This part is the visible face and the ten keys of a gun cabinet's keypad. It lies between a circuit board and a cast housing. Sizes are from the board's front face and the keypad's centre.
- The housing's inner face is 6 mm above the board; its round window is 75 mm across. The housing's outer face is at 8.5 mm, and the keypad should lie a little below it.
- Switches: three columns 17.5 mm apart, four rows 14.3 mm apart, the top row 18.5 mm above centre. The last row has only the middle one. Switches and their free play need 5.3 mm above the board.
- A lamp is 28 mm above centre and must show.
- The board is 1.6 mm thick and has two 2.5 mm holes, at (-27, 27) and (27, -27), to locate the part.
- Keys must be easy to feel and return by themselves.
- Damp rooms, 2,000 a year.

One moulding in black silicone replaces ten keys, their springs and a frame. Its rim is 80 mm across and 6 mm high, so it is trapped between board and housing behind the 75 mm window. The face inside is 74.8 mm across and 7 mm high, which puts it 1.5 mm below the housing's front.

Each key is 14 x 10.5 mm and rises 1 mm above the face. It hangs on a web 0.5 mm thick over a pocket of 16 x 12.5 mm; the web is the spring. Under each key a 4 mm pillar reaches down to 5.3 mm above the board and works the switch. Walls of 1.5 to 1.8 mm stand on the board between the pockets, so that pressing one key doesn't pull down the next.

Elsewhere the mat is hollowed to a 1.5 mm skin. A slot lets the lamp show, and two 2.3 mm pegs locate the mat on the board.

CAD program (FreeCAD, mm):

```python
"""Key mat. Each key hangs on a thin web, with a pillar over its switch. Two pegs key the mat to the board."""

import math

import FreeCAD as App
import Part
from FreeCAD import Vector

ESC_T = 13
PAD_D = 75
PAD_SUNK = 1.5
KEY_W, KEY_H, KEY_RISE, KEY_PITCH_X, KEY_PITCH_Y, KEY_TOP = 14, 10.5, 1, 17.5, 14.3, 18.5
KEYS = [(col * KEY_PITCH_X, KEY_TOP - row * KEY_PITCH_Y) for row in range(4) for col in (-1, 0, 1) if row < 3 or col == 0]
LAMP_Y = 28
ESC_WALL = 2.5
BOARD_T = 1.6
BOARD_Z = 4.5
PAD_RIM_D, PAD_SKIN, KEY_WEB, PILLAR_Z = 80, 1.5, 0.5, 5.3
PEGS, PEG_HOLE = [(-27, 27), (27, -27)], 2.5


def arc_outline(radius, arcs):
    """A closed wire of arcs, each (centre, start angle, end angle), joined by straight lines."""
    arcs = [Part.makeCircle(radius, centre, Vector(0, 0, 1), start, end) for centre, start, end in arcs]
    edges = []
    for arc, following in zip(arcs, arcs[1:] + arcs[:1]):
        edges += [arc, Part.makeLine(arc.lastVertex().Point, following.firstVertex().Point)]
    return Part.Wire(edges)


def key_outlines(width, height, radius, z=0):
    """A rounded rectangle at each key."""
    dx, dy = width / 2 - radius, height / 2 - radius
    return [
        arc_outline(radius, [
            (Vector(x + dx, y + dy, z), 0, 90),
            (Vector(x - dx, y + dy, z), 90, 180),
            (Vector(x - dx, y - dy, z), 180, 270),
            (Vector(x + dx, y - dy, z), 270, 360),
        ])
        for x, y in KEYS
    ]


rim, face = ESC_T - ESC_WALL - BOARD_Z, ESC_T - PAD_SUNK - BOARD_Z

pegs = [Part.makeCylinder(PEG_HOLE / 2 - 0.1, BOARD_T, Vector(x, y, -BOARD_T)) for x, y in PEGS]
mat = Part.makeCylinder(PAD_RIM_D / 2, rim).fuse([Part.makeCylinder(PAD_D / 2 - 0.1, face)] + pegs)

block_w, block_h = KEY_PITCH_X + 2, KEY_PITCH_Y + 2
key_blocks = [
    Part.makeBox(block_w, block_h, face, Vector(x - block_w / 2, y - block_h / 2, 0)) for x, y in KEYS
]
hollow = Part.makeCylinder(PAD_D / 2 - 2, face - PAD_SKIN).cut(key_blocks)
pockets = [
    Part.Face(outline).extrude(Vector(0, 0, face - KEY_WEB))
    for outline in key_outlines(KEY_W + 2, KEY_H + 2, 3)
]
inset = KEY_RISE * math.tan(math.radians(15))
keys = [
    Part.makeLoft([bottom, top], True, True)
    for bottom, top in zip(
        key_outlines(KEY_W, KEY_H, 2, face),
        key_outlines(KEY_W - 2 * inset, KEY_H - 2 * inset, 2 - inset, face + KEY_RISE),
    )
]
pillars = [Part.makeCylinder(2, face - PILLAR_Z, Vector(x, y, PILLAR_Z)) for x, y in KEYS]
lamp_outline = arc_outline(1.6 / 2, [(Vector(4 / 2, LAMP_Y, 0), -90, 90), (Vector(-4 / 2, LAMP_Y, 0), 90, 270)])
lamp = Part.Face(lamp_outline).extrude(Vector(0, 0, face))

result = mat.cut(hollow).cut(pockets).fuse(keys + pillars).cut(lamp).removeSplitter()
Part.show(result)
```
